The rear end of a robot's balancing cylinder swings on a fixed steel pin that sticks out from the column. The part keeps it from sliding off.

From the pin's end face, z = 0, looking back along the pin:
- The pin is 50 mm in diameter. Its hardened end may have a thread in the centre.
- An acetal washer, 50.5 mm bore, 78 mm outside and 3.5 mm thick, lies just behind the end face.
- Behind the washer is the cylinder's eye, 142 mm in diameter, with needle bearings.
- Washer and eye need their 1 mm of end play and must not be clamped.
- Along the pin, up to 200 N acts when the column hits its end stop.
- The cylinder is taken off for repair, so the part must be removable.
- One for each robot, 60 a year.

The end play is already built into the pin's length. A flat disc bolted hard against the end face keeps it, whatever the screw's torque, because the clamping force goes straight into the pin.

I make the disc 84 mm in diameter. It covers the 78 mm washer with 3 mm to spare all round, so the soft washer is backed over its whole face.

One M12 screw through a central 13.5 mm hole holds it. The 200 N end load is small for that screw, and 6 mm of S235 is stiff enough to carry it out to the washer.

A retaining ring would need a groove in the hardened pin and special pliers; this needs one key. The disc is laser-cut, tumbled and zinc plated.

The part in FreeCAD (millimetres):

```python
"""Pivot cap."""

import FreeCAD as App
import Part
from FreeCAD import Vector

CLEARANCE = {3: 3.4, 4: 4.5, 5: 5.5, 6: 6.6, 8: 9, 10: 11, 12: 13.5, 16: 17.5, 24: 25}

PIVOT_CAP_T = 6

plate = Part.makeCylinder(42, PIVOT_CAP_T)
hole = Part.makeCylinder(CLEARANCE[12] / 2, PIVOT_CAP_T + 2, Vector(0, 0, -1))

result = plate.cut(hole)
Part.show(result)
```
